The actuator that raises a robot's boom pushes against a fork at the foot of the arm. This part is one side of the fork; 80 are needed a year.

Datum: the axis of the arm's steel torque tube, 40 mm across, with the arm folded back.
- The actuator's eye pin, 13 mm across, lies 230 mm forward and 45 mm up.
- The eye is 26 mm wide and needs 1 mm each side. The pin's plain shoulder is 40 mm long and should lie in both sides of the fork.
- From the pin, the actuator points up and back, between 143° and 149° from forward.
- Its gearcase begins 18 mm from the pin and, beside the fork, is 32 mm to either side of the actuator's axis. Its front edge is rounded to 6 mm. It must not touch.
- The actuator pushes the pin away from itself with 6 kN, and 7.8 kN at the motor's peak.

A 40 mm shoulder less the 28 mm gap leaves 6 mm for each side, so the lever is laser cut from 6 mm S355 and welded to the torque tube through a 40.3 mm hole.

A straight bar from tube to pin would run into the gearcase. The lever therefore passes below it and turns up at the end. Beside the pin its upper edge lies square to the actuator and 16 mm away, inside the gearcase's 18 mm, and a 12 mm radius leads into the corner.

That edge is square to the actuator at 149°, where the gearcase's lower corner comes nearest. At smaller angles the corner swings away and the lever's round end, also 16 mm from the pin, faces the gearcase, so the gap stays at about 2 mm throughout. With an edge square at 145°, the corner would come down to 24 cos 3.7° − 26 sin 3.7° − 6 = 16.3 mm at 149°, which leaves 0.3 mm: too little for a cut and welded part.

Bending is worst near the corner, where the plate is some 39 mm deep: 7.8 kN × 0.077 m over two plates of 6 × 39²/6 mm³ is about 197 MPa, and S355 yields at 355 MPa. The tube end is 64 mm across because the moment grows towards it.

The pin holes are drilled and reamed in line once both levers are welded on, since welding would pull finished holes apart. The program draws them finished, at 13 mm; the laser must cut them at 12 mm to leave metal for this.

The part in CadQuery (millimetres):

```python
"""Pitch lever, seen from the side: x is forward and y up. The torque tube's axis is at ARM_PIVOT, not at the origin."""

from math import asin, atan2, cos, degrees, dist, radians, sin
import cadquery as cq


def polar(length, angle, start=(0, 0)):
    return (start[0] + length * cos(radians(angle)), start[1] + length * sin(radians(angle)))


def heading(a, b):
    return degrees(atan2(b[1] - a[1], b[0] - a[0]))


EYE_D = 13
ARM_PIVOT = (855, 450)
PLATE_T = 6
TORQUE_D = 40
PITCH_BASE = (1085, 495)


def band(*discs):
    """The outline of a band drawn anticlockwise round discs (x, y, radius); it leaves a disc of negative radius outside."""
    runs = tangents(discs)
    outline = cq.Workplane("XY").moveTo(*runs[-1][1])
    for (x, y, r), (_, _, before), (leave, ahead, after) in zip(discs, runs[-1:] + runs[:-1], runs):
        turn = (after - before) % 360 if r > 0 else -((before - after) % 360)
        outline = outline.threePointArc(polar(r, before + turn / 2, (x, y)), leave).lineTo(*ahead)
    return outline.close()


def tangents(discs):
    """From each disc to the next: start, end and the direction of the outward normal."""
    runs = []
    for a, b in zip(discs, [*discs[1:], discs[0]]):
        normal = heading(a, b) - 90 + degrees(asin((a[2] - b[2]) / dist(a[:2], b[:2])))
        runs.append((polar(a[2], normal, a), polar(b[2], normal, b), normal))
    return runs


lever = (
    band((*ARM_PIVOT, 32), (1053, 437, 20), (*PITCH_BASE, 16), (1036, 468, -12))  # the edge by the pin is square to the actuator at 149 degrees
    .extrude(PLATE_T)
    .faces(">Z")
    .workplane(origin=(0, 0, PLATE_T))
    .moveTo(*ARM_PIVOT)
    .hole(TORQUE_D + 0.3)
    .moveTo(*PITCH_BASE)
    .hole(EYE_D)
)

result = lever
```
